We need the plate that carries a 400 W servo motor beside a hollow reducer in a robot's shoulder. Each robot has two, so 800 a year.

Measure from the reducer's axis, with 0° toward the motor. The plate lies on a flat spacer and is held by three M5 screws on an 88 mm circle at 60°, 180° and 300°. The spacer itself is held by two sunk M3 screws on the same circle, at 150° and 225° anticlockwise as seen from the motor. The motor has a 60 mm square face, a 50 mm pilot and four M5 on a 70 mm circle; its nominal place is 74.4 mm out. It must come 4.5 mm closer to let the belt on, and go 1.5 mm further to tension it. A fixed cable tube of 31 mm outside diameter stands on the axis and ends 4.5 mm inside the plate. A cable bracket needs two M4 threads, 26 mm behind the axis and 19 and 29 mm to one side.

The belt pulls about 175 N at peak, besides its pre-tension. The housing is closed, so the motor's heat has to leave through this plate.

Heat decides the material: 6061-T6, 7.94 mm thick, leads it from the motor's face to the spacer. That thickness also gives the M5 motor screws about one and a half diameters of thread, so they need no nuts.

The outline is cut by laser. The 50 mm pilot is then bored and the threads are tapped in one set-up, which keeps the pilot centred among its screws.

The whole plate slides, not the motor on it. Its three slots are 5.8 mm wide with 6 mm of travel, set off centre to give 4.5 mm of slack and 1.5 mm of tension. The cable opening is a slot with the same travel, 35 mm wide, which leaves 2 mm on each side of the tube.

The edge is a band drawn round the screws and the motor's corners, with 8 mm round the nominal place of each M5 screw in a slot, 7 mm round the outer bracket screw and 3 mm round the spacer's two.

The model, in CadQuery:

```python
"""Size 32 motor plate."""

import math
import cadquery as cq

LEAD_IN = 0.5
COOLING_PLATE = 7.94  # the large motors shed their heat through an aluminium plate
SPACER_ANGLES = (150, 225)
SLACKEN, TIGHTEN, SLOT_PLAY = 4.5, 1.5, 0.8  # how far a motor slides each way from its nominal place; its slots are ISO 273, coarse
BRACKET_ASIDE = 26
BRACKET_SCREWS = [(-BRACKET_ASIDE, 19), (-BRACKET_ASIDE, 29)]
BRACKET_THREAD = 4

# Strain wave unit
BORE = 33
BACK_CIRCLE = 88

# AC servo motor
FRAME = 60
PILOT = 50
CIRCLE = 70
THREAD = 5

CENTRES = 74.4  # motor to reducer
PLATE_SCREWS = (5, (60, 180, 300))  # thread, degrees from the motor


def polar(radius, degrees):
    return radius * math.cos(math.radians(degrees)), radius * math.sin(math.radians(degrees))


def bolt_circle(diameter, count):
    return [polar(diameter / 2, 180 / count + 360 * k / count) for k in range(count)]


def back_points(angles):
    """Threads in a reducer's back."""
    return [polar(BACK_CIRCLE / 2, a) for a in angles]


def normals(circles):
    """The direction of the outward normal of the tangent from each circle to the next."""
    return [
        math.atan2(v2 - v, u2 - u) - math.acos((r - r2) / math.hypot(u2 - u, v2 - v))
        for (u, v, r), (u2, v2, r2) in zip(circles, circles[1:] + circles[:1])
    ]


def outline(circles):
    """The closed band of arcs and tangents laid anticlockwise round the circles."""
    sides = normals(circles)
    band = cq.Workplane("XY")
    for k, (u, v, r) in enumerate(circles):
        before, after = sides[k - 1], sides[k]
        middle = before + (after - before) % math.tau / 2
        start, mid, end = [(u + r * math.cos(a), v + r * math.sin(a)) for a in (before, middle, after)]
        band = band.lineTo(*start) if k else band.moveTo(*start)
        band = band.threePointArc(mid, end)
    return band.close()


m, angles = PLATE_SCREWS
slots, half = back_points(angles), FRAME / 2
lobes = [
    *[(*at, 8) for at in slots],
    *[(*at, 3) for at in back_points(SPACER_ANGLES)],
    (*BRACKET_SCREWS[1], 7),
    *[(CENTRES + half - 5, side * (half - 4), 6) for side in (1, -1)],
]
lobes.sort(key=lambda c: math.atan2(c[1], c[0]))

travel, shift = SLACKEN + TIGHTEN, (SLACKEN - TIGHTEN) / 2
slot_width, bore_width = m + SLOT_PLAY, BORE + 2

result = (
    outline(lobes)
    .extrude(COOLING_PLATE)
    .faces(">Z")
    .workplane(origin=(0, 0, 0))
    # slots for the plate screws and the hollow shaft
    .pushPoints([(x + shift, y) for x, y in slots])
    .slot2D(travel + slot_width, slot_width)
    .cutThruAll()
    .pushPoints([(shift, 0)])
    .slot2D(travel + bore_width, bore_width)
    .cutThruAll()
    # motor pilot
    .pushPoints([(CENTRES, 0)])
    .hole(PILOT)
    .faces(">Z")
    .edges(cq.selectors.RadiusNthSelector(-1))
    .chamfer(LEAD_IN)
    # motor screws and bracket screws
    .faces(">Z")
    .workplane(origin=(0, 0, 0))
    .pushPoints([(CENTRES + x, y) for x, y in bolt_circle(CIRCLE, 4)])
    .hole(THREAD)
    .pushPoints(BRACKET_SCREWS)
    .hole(BRACKET_THREAD)
)
```
